- Job: carries the pivot of a foot-brake lever inside a wheel balancer.
- Datum: the pivot axis, which is level. The lug joins an upright 5 mm steel wall whose face is 93 mm in front of the axis. The wall's top edge is 22 mm above the axis.
- The lever turns on a bought shoulder screw with a 10 mm shoulder and an M8 thread, beside one flat face of the lug.
- A return spring hooks on 63 mm towards the wall and 55 mm below the axis. Its wire is 2 mm.
- Worst load, a man standing on the pedal: the lever pushes the pivot away from the wall with 2,250 N, from a brake pad whose line lies 21 mm off that flat face. It also pulls down with 1,530 N.
- Dry and closed in, with some brake dust.
- 2,000 a year.

The awkward load is the sideways one. The pad's 2,250 N acts 21 mm off the lug's face, so it bends the plate across its thickness. I use 10 mm S235 plate: 2,250 x 26 mm is 59 Nm, which gives about 75 MPa across the screw hole. Half the thickness would see nearly four times that and leave the M8 screw half its thread.

Seen from the side, the lug tapers from 100 mm at the wall to a rounded 44 mm end at the pivot. The tall root takes the downward pull, 1,530 x 93 = 142 Nm, at under 10 MPa and gives a long weld. Its top lies level with the wall's top edge.

The same plate takes the spring in a 5 mm hole, so no extra bracket is needed. The outline and both holes are laser cut, the pivot hole is tapped M8, and the lug is welded in and powder coated with the cabinet.

The model, in CadQuery:

```python
"""Pivot lug, drawn lying flat: the pivot axis is Z through the origin, Y points up in the machine and the wall is towards -X."""

import cadquery as cq

THICK = 5
AXIS_Y = 110
WEB_GAP = 100
PIVOT_Y = 258
PIVOT_Z = 548
LUG_HALF = 22
LUG_ROOT = 100
PIVOT_LUG = 10
PIVOT_THREAD = 8
BRAKE_SPRING_Y, BRAKE_SPRING_Z, HOOK_HOLE = 195, (404, 493), 5

root = AXIS_Y + WEB_GAP / 2 + THICK - PIVOT_Y
lug = (
    cq.Workplane("XY")
    .polyline([(root, LUG_HALF - LUG_ROOT), (LUG_HALF, -LUG_HALF), (LUG_HALF, LUG_HALF), (root, LUG_HALF)])
    .close()
    .extrude(PIVOT_LUG)
    .edges("|Z and >X")
    .fillet(15)
    .faces(">Z")
    .workplane(origin=(0, 0, 0))
    .pushPoints([(0, 0)])
    .hole(PIVOT_THREAD)
    .pushPoints([(BRAKE_SPRING_Y - PIVOT_Y, BRAKE_SPRING_Z[1] - PIVOT_Z)])
    .hole(HOOK_HOLE)  # takes the spring's hook
)

result = lug
```
